Four posts carry a sensor board behind the brake of a robot joint, which makes 6,000 a year. Each screws into an M2 thread 4.2 mm deep in an aluminium plate, on a 38.5 mm circle; from that plate's face the brake, 34 mm across, rises to 9.65 mm and its screw heads, within 33.4 mm, to 11.65, and posts may stop at any angle when tight. The board is 1 mm thick, its front face must lie at 15.8 mm because sensors on it read magnets across 0.4 mm, and it is located by a 3 mm hole at one post and a 3 mm wide slot at the opposite one. A spacer with a 4 mm M2 stud then clamps it from behind.

I turn the post from 4 mm hexagon bar of 303, which gives a spanner its flats without milling. The corners measure 4.62 mm, though, and at the wrong angle would touch the brake. So the post is round, 3.4 mm, for its first 12 mm and clears the brake by 0.55 mm however it stops. The hexagon begins above the screw heads.

The shoulder-to-shoulder length of 15.8 mm sets the sensors' gap, so it is faced last, from the seating shoulder. The 4 mm stud has a relief, 1.5 mm across and 1 mm long, next to that shoulder, which lets it seat flat.

On top a 2.95 mm collar enters the board's hole or slot. It is 0.8 mm high, less than the board's thickness, so the spacer clamps the board and not the collar. An M2 thread 4.6 mm deep takes the spacer's whole stud.

The model, in CadQuery:

```python
"""Standoff."""

from math import cos, radians, tan
import cadquery as cq

EDGE, LEAD_IN = 0.2, 0.3
M16, M2, M25 = 1.6, 2, 2.5
TAP_DRILL = {M16: 1.25, M2: 1.6, M25: 2.05}
DRILL_POINT = 140
REAR_PLATE_AT = 39
REAR_PLATE_T = 2
BRAKE_AT = REAR_PLATE_AT + REAR_PLATE_T
CODE_RING = (15.5, 29, 1)
CODE_GAP = 0.4
SENSOR_SIZE = (5, 5, 0.9)
MOTOR_RING_AT = 54.5
POST_FLATS, POST_STUD, POST_RELIEF, POST_THREAD, POST_DRILL = 4, 4, (1.5, 1), 4.6, 5.4
POST_PILOT_D, POST_PILOT_L, POST_PLAY = 3, 0.8, 0.05
POST_NECK_D, POST_NECK_L = 3.4, 12  # the standoffs are round where they pass the brake
CONTROL_AT = MOTOR_RING_AT + CODE_RING[2] + CODE_GAP + SENSOR_SIZE[2]
POST_L = CONTROL_AT - BRAKE_AT
POST_CORNERS, POST_END = POST_FLATS / cos(radians(30)), POST_L + POST_PILOT_L


def blind_thread(size, depth, drilled):
    """A tapped hole from z = 0 down: the thread, the tap drill beyond it, and the drill's point."""
    core = TAP_DRILL[size] / 2
    return (
        cq.Workplane("XZ")
        .polyline([
            (0, 0), (0, -drilled - core / tan(radians(DRILL_POINT / 2))), (core, -drilled),
            (core, -depth), (size / 2, -depth), (size / 2, 0)])
        .close()
        .revolve(360, (0, 0, 0), (0, 1, 0))
    )


thread = blind_thread(M2, POST_THREAD, POST_DRILL)
post = (
    cq.Workplane("XY", origin=(0, 0, -POST_STUD))
    .circle(M2 / 2).extrude(POST_STUD - POST_RELIEF[1])
    .faces("<Z").edges().chamfer(LEAD_IN)
    .faces(">Z").workplane().circle(POST_RELIEF[0] / 2).extrude(POST_RELIEF[1])
    .faces(">Z").workplane().circle(POST_NECK_D / 2).extrude(POST_NECK_L)
    .faces(">Z").workplane().polygon(6, POST_CORNERS).extrude(POST_L - POST_NECK_L)
    .faces(">Z").workplane().circle((POST_PILOT_D - POST_PLAY) / 2).extrude(POST_PILOT_L)
    .faces(">Z").edges().chamfer(EDGE)
    .cut(thread.translate((0, 0, POST_END)))
)

result = post
```
